The body of a reception robot hangs from above, and its round skirt ends 2 mm over the base. Something at the rear has to keep the skirt centred when it is knocked, and lead it into place when the body is lowered.

Datum: the robot's axis, at the height of the base's flat top. That top runs outward from radius 225. Two M4 threads lie in the deck beneath it, at radius 233 and 8 mm to each side of the guide's middle; the top is 3 mm thick and the deck 5. The guides stand 140° round from straight ahead, one on each side. There the skirt's inner face is at a radius of about 257 at the datum's height and draws in to about 252 at 12 mm up.

Count on 75 N inward. It is hidden, indoors. Two per robot, 300 a year.

The skirt's inside is curved and closes in as it rises, so the guide's outer face follows it, 1.5 mm away. That is enough play to lower the body without jamming, and it still centres the skirt. Such a face is easily printed in PA12 and would need shaped milling otherwise.

The block is 30 mm wide and 12 high, so about 10 mm of it stands inside the skirt. Its inner face is flush with the edge of the base's top at radius 225.

Two M4 screws hold it. Their heads sink into 8 mm counterbores over a 4 mm foot; with 3 mm of cover and 5 of deck a 12 mm screw fills the thread. A push of 75 N at the very top tips the block about its inner edge, 8 mm from the screws: 75 x 12 / 8 = 113 N, shared by two.

CAD program (build123d, mm):

```python
"""Skirt guide, built towards -y, the robot's front. Its outer face fits the skirt 140 degrees round from there, where it is mounted."""

import math
from bisect import bisect
from build123d import *

CUT, KEEP = Mode.SUBTRACT, Mode.INTERSECT
ON_FLOOR = (Align.CENTER, Align.CENTER, Align.MIN)
CLEAR = {2.2: 2.5, 3: 3.4, 4: 4.5, 5: 5.5, 6: 6.6, 8: 9}  # clearance holes


def pair(x, y=0):
    return [(x, y), (-x, y)]


RING_R = 272
BAND_TOP = 186
BAND_HOLE_R = 225
BAND_SCREW_R = 233
BLOCK_W, BLOCK_FOOT, BLOCK_PLAY, BLOCK_SCREW_PITCH, BLOCK_COUNTERBORE = 30, 4, 1.5, 16, 8
GUIDE_TURN = 140
GUIDE_H = 12
BODY_ROWS = [
    (160, 261, 261, 261, 2.0, 0, 0), (184, 261, 261, 261, 2.0, 0, 0), (200, 258, 258, 253, 2.0, 0, 0),
    (218, 251, 251, 230, 2.0, 0, 0), (240, 233, 238, 203, 2.0, 0, 0), (265, 209, 219, 179, 2.0, 0, 0),
    (290, 190, 199, 164, 2.0, 0, 0), (320, 174, 180, 153, 2.0, 0, 0), (350, 164, 166, 146, 2.0, 0, 0),
    (380, 159, 156, 142, 2.05, 0, 0), (420, 156, 149, 139, 2.1, 0, 0), (500, 158, 143, 137, 2.15, 0, 0),
    (600, 164, 141, 137, 2.2, 0, 0), (690, 174, 141, 138, 2.2, 0, 0), (740, 181, 142, 139, 2.2, 1, 0),
    (770, 186, 142, 140, 2.2, 3, 3), (795, 190, 142, 140, 2.2, 6, 6), (820, 192, 141, 140, 2.2, 12, 2),
    (845, 192, 139, 138, 2.15, 16, 0), (865, 188, 137, 135, 2.1, 13, 0), (884, 181, 133, 131, 2.05, 4, 0),
    (900, 172, 126, 125, 2.05, 0, 0), (912, 162, 117, 117, 2.05, 0, 0), (924, 148, 104, 105, 2.05, 0, 0)]
BUST_W, SWELL_W = 140, 90  # half widths of the two bulges
BODY_WALL = 4
FLIP = Rot(180, 0, 0)


def spots(places, z, frame=Location(), under=False):
    """Frames for the fasteners of one face; under: their heads look down."""
    return [frame * Pos(x, y, z) * (FLIP if under else Location()) for x, y in places]


def rounds(d, z0, z1, at=((0, 0),), mode=Mode.ADD, frame=Location()):
    """Bosses or holes from z0 to z1."""
    with Locations(*spots(at, z0, frame)):
        Cylinder(d / 2, z1 - z0, align=ON_FLOOR, mode=mode)


def pads(w, h, z0, z1, r=0, at=((0, 0),), mode=Mode.ADD, frame=Location()):
    """Rectangular pads or pockets from z0 to z1, with corners of radius r."""
    with BuildSketch(Plane(frame * Pos(0, 0, z0))) as outline:
        with Locations(*at):
            RectangleRounded(w, h, r) if r else Rectangle(w, h)
    extrude(outline.sketch, z1 - z0, mode=mode)


def turned(*profile, mode=Mode.ADD):
    """A body of revolution about z from its (radius, z) corners."""
    with BuildSketch(Plane.XZ) as section:
        Polygon(*profile, align=None)
    revolve(section.sketch, Axis.Z, mode=mode)


def row_at(z):
    """The body's sizes at a height, on curves that pass through its rows and never overshoot them."""
    rows = BODY_ROWS
    k = min(max(bisect([r[0] for r in rows], z) - 1, 0), len(rows) - 2)

    def slope(i, c):
        p, q = ((rows[j + 1][c] - rows[j][c]) / (rows[j + 1][0] - rows[j][0]) for j in (max(i - 1, 0), min(i, len(rows) - 2)))
        return 2 * p * q / (p + q) if p * q > 0 else 0

    h = rows[k + 1][0] - rows[k][0]
    t = (z - rows[k][0]) / h
    return [(1 + 2 * t) * (1 - t) ** 2 * rows[k][c] + t * (1 - t) ** 2 * h * slope(k, c)
            + t * t * (3 - 2 * t) * rows[k + 1][c] + t * t * (t - 1) * h * slope(k + 1, c) for c in range(1, 7)]


def skin_point(z, turn):
    half, front, back, n, bust, swell = row_at(z)
    s, c = math.sin(math.radians(turn)), math.cos(math.radians(turn))
    r = (abs(s) ** n + abs(c) ** n) ** (-1 / n)
    x = half * r * s
    bulge = bust * max(1 - (x / BUST_W) ** 4, 0) ** 3 + swell * max(1 - (x / SWELL_W) ** 4, 0) ** 3
    return Vector(x, -front * r * c - bulge if c > 0 else -back * r * c, z)


def skin_normal(z, turn):
    return (skin_point(z, turn + 0.5) - skin_point(z, turn - 0.5)).cross(skin_point(z + 1, turn) - skin_point(z - 1, turn)).normalized()


def lifted(z, turn, lift):
    """The point at height z that lies lift outside the skin."""
    at = z
    for _ in range(4 if lift else 0):
        at = z - lift * skin_normal(at, turn).Z
    point = skin_point(at, turn) + skin_normal(at, turn) * lift
    return Vector(point.X, point.Y, z)


BLOCK_SCREWS = pair(BLOCK_SCREW_PITCH / 2, -BAND_SCREW_R)
turn = GUIDE_TURN
height = GUIDE_H

inner = [(min(math.hypot(*tuple(lifted(BAND_TOP + z, turn + way, -BODY_WALL - BLOCK_PLAY))[:2]) for way in (-3, 3)), z)
         for z in (height * k / 3 for k in range(4))]
with BuildPart() as block:
    turned((BAND_HOLE_R, 0), *inner, (BAND_HOLE_R, height))
    pads(BLOCK_W, RING_R, 0, height, at=[(0, -RING_R / 2)], mode=KEEP)
    rounds(CLEAR[4], 0, height, BLOCK_SCREWS, CUT)
    rounds(BLOCK_COUNTERBORE, BLOCK_FOOT, height, BLOCK_SCREWS, CUT)

result = block.part
```
